- Push button for a handheld tester, used in two places on each: 8,000 a year.
- Heights are from the top of the switch's own button, on which the key rests.
- Switches: one has a 2 mm button and needs 2.6 N, the other a 1 mm button and 2.2 N. Both move 0.25 mm and return by themselves. The 2 mm button is in line with the opening in the case, the 1 mm one 0.6 mm off its centre.
- Case wall: inner face about 1.4 mm up, outer face 3.5 to 3.7 mm up, with a round 6.4 mm opening. The wall is split across the opening, so the key can be laid in before the case closes.
- It must be easy to find with a gloved thumb, and must not fall out.
- Dust, sweat, -10 to 40 °C.

The switch supplies the click and the return, so the key needs no spring web of its own. It is a plain pressed silicone button. The grade is hard, 80 Shore A, because a soft one would sink over the 1 mm switch button before the switch moved.

The head is 6 mm in diameter, with 0.2 mm all round in the opening, and its top edge is rounded to 0.8 mm. It stands 1.2 to 1.4 mm proud of the case, so it is still proud when pressed.

A flange 7.6 mm across and 0.8 mm thick is trapped behind the wall, with about 0.3 mm of float so that the case doesn't hold the switch down. Under it a stem 3.4 mm wide and 0.3 mm high puts the push on the switch's button. The flange gives the mould its parting line.

CAD program (CadQuery, mm):

```python
"""Low key. z = 0 is the flange's top face, 1.1 mm above the top of the switch's button."""

import cadquery as cq

KEY_D = 6
KEY_FLANGE = 0.8
KEY_STEM = 0.3
STEM_D = 3.4

height = 3.8

button = cq.Workplane("XY").circle(KEY_D / 2).extrude(height).faces(">Z").edges().fillet(0.8)
flange = cq.Workplane("XY").circle((KEY_D + 1.6) / 2).extrude(-KEY_FLANGE)
stem = cq.Workplane("XY").workplane(offset=-KEY_FLANGE).circle(STEM_D / 2).extrude(-KEY_STEM)

result = button.union(flange).union(stem)
```
